An upward-opening cabinet door hangs on two arms. This is the left one.

Datum: the pivot axis, with the door shut; positions are (back, up).
- Pivot: a flanged bush, 10 mm outside, on a shoulder screw. The arm has 2 mm to the pivot's boss on its outer side.
- A fixed rail, 40 x 60 mm with R6 corners, lies ahead of the pivot, from -75 to -35 and from -40 to +20. The arm must swing round it.
- At 75° open, the arm must land on a 3 mm rubber pad on that rail's lower rear corner.
- Door: its flat back is at -79. Three M5 screws at heights -80, -255 and -430, 29 mm inboard of the arm's outer face. The door needs some adjustment.
- Gas spring: a steel stud boss with a 14 mm spigot at (-58, -460), to be welded in. The spring's upper ball is at (-33, -145), on a fixed boss 20 mm across that reaches through the arm's plane.

Shut, the 240 N spring is compressed and presses down with about 290 N, and half the door's weight, 78 N, hangs at -90. Make 150 a year.

The pivot is behind the rail and the door in front of it, so the arm has to be a gooseneck. I cut it from 4 mm S235 by laser, with one flange bent at R4 for the door.

The neck is 28 mm wide on a 107 mm radius. Its inner edge runs at 93 mm, and the rail's farthest rounded corner is 83 mm from the pivot, which leaves 10 mm. The leg's top corner beside the flange, at (-67, -60), comes in to 90 mm, so the tightest gap in the swing is 7 mm. With the door shut, the leg's rear edge at -46 has 3 mm to the spring's fixed boss. A straight spoke joins neck and pivot. Its angle is set so that its edge meets the pad at exactly 75°, and no separate stop is needed.

The worst section is where the neck meets the spoke, 82 mm behind the pivot. There 290 N x 140 mm + 78 N x 172 mm = 54 N m, ignoring help from the door's stops and taking the spring as upright; its slight forward lean would take off about 9 N m. On 28 x 4 mm that gives about 103 MPa, well below the steel's 235 MPa.

The flange is 38 mm wide and 420 mm long. Its 6.5 mm holes let the door shift 0.75 mm each way. The bush hole is reamed.

The model, in CadQuery:

```python
"""Left hinge arm. The neck swings round the front top rail; the spoke meets the pad on that rail's corner when the door is open."""

from math import asin, atan2, cos, degrees, hypot, radians, sin, sqrt
import cadquery as cq

DEPTH, BOTTOM, TOP = 745, 46, 960
PANE_T = 5
SEAM = 1
TUBE = 40
TUBE_DEEP = 60
TUBE_R = 6
SHEET_T, ROOF_T = 2, 4
ROOF_Z = TOP - PANE_T - SEAM
FRAME_Y, FRAME_Z = (30, DEPTH - SHEET_T), (BOTTOM + PANE_T, ROOF_Z - ROOF_T)
ARM_BOSS = (20, 6, 14, 4, 8)
DOOR_T = 20
DOOR_OPEN = 75
TAPE_T = 1
DOOR_FACE = PANE_T + TAPE_T
DOOR_BACK = DOOR_FACE + DOOR_T
HINGE_Y, HINGE_Z, HINGE_T, HINGE_BEND = 105, FRAME_Z[1] - TUBE / 2, 4, 4
NECK_R, NECK_W, LEG_W, LEG_Z, HINGE_FLANGE = 107, 28, 33, (450, 870), 38
DOOR_BALL = (47, 470)
HINGE_SCREWS = [(29, z - HINGE_Z) for z in (500, 675, 850)]
HINGE_PAD_T = 3


def bent_angle(back, legs, t, radius, z0, z1):
    """Sheet bent square: its outer corner at x = 0, y = back, its legs along y and x."""
    middle = (z0 + z1) / 2
    return (
        cq.Workplane("XY", origin=(0, back, z0))
        .polyline([(0, 0), (legs[1], 0), (legs[1], t), (t, t), (t, legs[0]), (0, legs[0])])
        .close()
        .extrude(z1 - z0)
        .edges(cq.selectors.NearestToPointSelector((t, back + t, middle)))
        .fillet(radius)
        .edges(cq.selectors.NearestToPointSelector((0, back, middle)))
        .fillet(radius + t)
    )


ahead, below = HINGE_Y - FRAME_Y[0] - TUBE + TUBE_R, HINGE_Z - FRAME_Z[1] + TUBE_DEEP - TUBE_R
spoke = DOOR_OPEN - 90 - degrees(atan2(ahead, below) - asin((NECK_W / 2 + TUBE_R + HINGE_PAD_T) / hypot(ahead, below)))
back, leg = DOOR_BACK - HINGE_Y, [z - HINGE_Z for z in LEG_Z]


def on_spoke(along, across):
    """Point in the arm's plane, measured from the pivot along and across the spoke."""
    a = radians(spoke)
    return along * cos(a) - across * sin(a), along * sin(a) + across * cos(a)


half = NECK_W / 2
inner, outer = NECK_R - half, NECK_R + half
leg_back, leg_front = back + 3 * HINGE_T, back + LEG_W

# spoke, neck and leg in one outline
arm = (
    cq.Workplane("YZ")
    .moveTo(*on_spoke(0, half))
    .lineTo(*on_spoke(NECK_R, half))
    .threePointArc(on_spoke(NECK_R + half * sqrt(0.5), half * sqrt(0.5)), on_spoke(outer, 0))
    .threePointArc((0, -outer), (leg_front, -sqrt(outer**2 - leg_front**2)))
    .lineTo(leg_front, leg[0])
    .lineTo(leg_back, leg[0])
    .lineTo(leg_back, -sqrt(inner**2 - leg_back**2))
    .threePointArc((0, -inner), on_spoke(sqrt(inner**2 - half**2), -half))
    .lineTo(*on_spoke(0, -half))
    .threePointArc(on_spoke(-half, 0), on_spoke(0, half))
    .close()
    .extrude(HINGE_T)
)
arm = arm.union(bent_angle(back, (3 * HINGE_T, HINGE_FLANGE), HINGE_T, HINGE_BEND, *leg))

# pivot, ball boss and door screws
arm = arm.cut(cq.Workplane("YZ").circle(10 / 2).extrude(HINGE_T))
arm = arm.cut(
    cq.Workplane("YZ")
    .center(DOOR_BALL[0] - HINGE_Y, DOOR_BALL[1] - HINGE_Z)
    .circle((ARM_BOSS[2] + 0.1) / 2)
    .extrude(HINGE_T)
)
arm = arm.cut(
    cq.Workplane("XZ", origin=(0, back, 0))
    .pushPoints(HINGE_SCREWS)
    .circle(6.5 / 2)
    .extrude(-HINGE_T)
)

result = arm
```
